Liquid spilt in a centrifuge's bowl must not reach the motor under it. The motor comes up through a hole in the bowl floor and swings slightly on soft mounts, so nothing stiff may bridge the two.

Datum: shaft axis and the upper face of the hole's edge; sizes in mm, up positive.
- Hole 62 diameter, edge 2.5 thick.
- Below: motor housing of 17 radius up to 9; screw heads within 10.4 radius up to 10.4; stud ends within 25 radius up to −2.
- Turning hub: 10 diameter, from 10.5 upward.
- Above: the rotor's 13 mm socket comes down to 17, and tube tips pass at 13 beyond 22 radius.

Fit it by hand from above, without fasteners or glue. It meets water, detergent and 70% ethanol. 5,000 a year.

A flexible boot can seal the fixed hole and ignore the moving motor. EPDM stands water and alcohol, and a rubber mould forms the groove without slides: once the core is out, the bead gives inward by 0.85 mm and slips past the ridge that forms the groove.

The groove is 0.35 mm larger in radius than the hole and 0.35 mm narrower than its edge, so it is squeezed both ways and seals. Its lower bead reaches 1.2 mm under the edge and tapers, so that it can be pushed in from above. The upper lip covers 1.8 mm of the floor.

The wall is about 2 mm. It steps from a flat brim to a turret that follows the motor housing, with a 5 mm radius at the shoulder, under the passing tube tips.

The hub's hole is 14.4 mm, 2.2 mm clear all round, since rubbing would heat and slow it. A collar 1.5 mm high round that hole turns back liquid running over the top. It ends 1.2 mm under the rotor's socket.

The model, in build123d:

```python
"""Motor cover. The brief's datum, the upper face of the hole's edge, is at z = 45.5 here."""

from build123d import *

BOWL_Z = 43
RING_H = 2.5
WELL_R = 31
COVER_T, COVER_R, COVER_Z = 2, 32.8, 48
SQUEEZE, BEAD, BEAD_H = 0.35, 1.2, 2.2
TURRET_R, TURRET_Z, COVER_HOLE, COLLAR_H = (23.5, 20.8), (57.5, 59.8), 14.4, 1.5


def turned(*points):
    """A body of revolution about z; a third number rounds that corner."""
    with BuildPart() as form:
        with BuildSketch(Plane.XZ) as section:
            Polygon(*[p[:2] for p in points], align=None)
            for r, z, radius in (p for p in points if len(p) > 2):
                fillet(section.vertices().sort_by_distance((r, z))[0], radius)
        revolve(axis=Axis.Z)
    return form.part


hole, (foot, shoulder), (eaves, peak) = COVER_HOLE / 2, TURRET_R, TURRET_Z
lip, groove, low, inner = BOWL_Z + RING_H - SQUEEZE, WELL_R + SQUEEZE, BOWL_Z - BEAD_H, WELL_R + SQUEEZE - COVER_T

result = turned((hole, peak + COLLAR_H, 0.5), (hole + COVER_T, peak + COLLAR_H, 0.5), (hole + COVER_T, peak, 0.5), (shoulder, eaves, 5), (foot, COVER_Z, 2),
              (COVER_R, COVER_Z, 2), (COVER_R, lip), (groove, lip), (groove, BOWL_Z), (WELL_R + BEAD, BOWL_Z), (WELL_R + BEAD, BOWL_Z - 0.6),
              (WELL_R - SQUEEZE, low), (inner, low), (inner, COVER_Z - COVER_T, 1), (foot - 0.75 * COVER_T, COVER_Z - COVER_T, 2 + COVER_T),
              (shoulder - 0.8 * COVER_T, eaves - 0.85 * COVER_T, 5 - COVER_T), (hole + COVER_T, peak - COVER_T), (hole, peak - COVER_T))
```
